A swivelling caster carries the front of a household robot that weighs 4 kg. Design its wheel.
- It turns on a fixed steel pin of 3 mm, 12.5 mm above the floor.
- The cheeks of the fork are 18.4 mm apart. The fork leaves 13.5 mm above the pin and 14.3 mm ahead of it.
- The caster swivels freely through full turns, often on the spot, on wood and tile that must not be marked.
- Load: up to 40 N when the robot tips onto it. Speed: 0.3 m/s, which is about 230 rpm.
- Grit, hair and damp get in, and nobody will oil it.
- 200,000 a year.

Without oil the wheel needs a plastic that slides on steel by itself and hardly swells in the damp. Acetal does both, and injection moulding makes the wheel ready to fit, with no separate bush.

It is 25 mm in diameter, set by the pin's height, and 17 mm wide, which leaves about 0.7 mm to each cheek. The tread is crowned: 2.2 mm lower at its edges than in the middle. The wheel therefore stands on a narrow band and swivels on the spot without scrubbing its whole width.

The bore is 3.2 mm in the middle and opens to 3.4 mm at the ends, so both halves of the core pull out. Both faces are hollowed down to a 2 mm web, which avoids a solid middle. The rim is still 4.2 mm thick under the crown, against 1.6 mm at its edges, and could sink or form voids there. The web sets long before the rim, so the mould is gated into the rim itself: by a tunnel gate on the tread, 3 mm beside the crown, where the rim is still 3.8 mm thick. The gate is 2 mm wide, about half the rim's thickness, and stays open while the rim is packed. The tread lies 0.26 mm lower there than on the crown, which keeps the gate's trimmed mark off the floor. The mould's halves meet on the crown.

The part in CadQuery (millimetres):

```python
"""Caster wheel, drawn lying on its side: the pin runs along z, and the origin is the middle of the wheel."""

import math

import cadquery as cq

CASTER_R = 12.5
CASTER_W = 17


half = CASTER_W / 2
wheel = (
    cq.Workplane("XZ")
    .moveTo(CASTER_R - 2.2, -half)
    .threePointArc((CASTER_R, 0), (CASTER_R - 2.2, half))
    .lineTo(1.7, half)
    .lineTo(1.6, 0)
    .lineTo(1.7, -half)
    .close()
    .revolve(360, (0, 0), (0, 1))
)

# a ring-shaped pocket in each side, its walls drafted by 3 degrees
inset = (half - 1) * math.tan(math.radians(3))
for way in (1, -1):
    pocket = (
        cq.Workplane("XZ")
        .polyline([
            (3.5, way * half),
            (CASTER_R - 3.8, way * half),
            (CASTER_R - 3.8 - inset, way),
            (3.5 + inset, way),
        ])
        .close()
        .revolve(360, (0, 0), (0, 1))
    )
    wheel = wheel.cut(pocket)

result = wheel
```
